Please design the rear axle of a 100 g toy car. It turns in two wooden brackets, each 2.5 mm thick, with their middles 18.75 mm either side of the car's centre line. Outside each bracket sits a plastic sleeve, from 20.5 to 24 mm out, and then a plastic wheel. Sleeves and wheels are pressed on by a child's hand and must turn with the axle. The wheel's blind bore ends 29.5 mm from the centre line, and the axle's end is the stop that sets the track. Holes and bores will be made to suit your diameter.

A hand may press on the car with 30 N, all of it over this axle and up to 8 mm off the centre line. The wheels meet the floor 28.75 mm from the centre line. Indoor use; 30,000 a year.

The nearer wheel carries 15 + 30 × 8 / 57.5 = 19.2 N, 10 mm outside the middle of its bracket, so the axle bends under 192 N mm. A 1.5 mm wire would see 579 MPa and take a set. A 2 mm wire sees 244 MPa, which drawn low-carbon steel stands.

The axle is therefore plain 2 mm wire of cold-heading steel C10C, cut and pointed on a header and nickel plated. The two bore floors are 59 mm apart, and that is its length: both wheels stop on its ends, so nobody has to measure the track.

Each end has a 0.3 mm chamfer, which finds the bore under a child's hand. The seats of sleeves and wheels are knurled after cutting, so that soft plastic grips them. The stretches in the brackets stay smooth.

The part in CadQuery (millimetres):

```python
"""Rear axle, along z from one end; the car's centre line crosses it at z = 29.5.

The knurls aren't drawn: they cover the last 9 mm at each end, 2.15 across their crests.
"""

import cadquery as cq

LEAD_IN = 0.3
WIRE = 2
REAR_AXLE_L = 59

result = (
    cq.Workplane("XY")
    .circle(WIRE / 2)
    .extrude(REAR_AXLE_L)
    .faces("<Z or >Z")
    .edges()
    .chamfer(LEAD_IN)
)
```
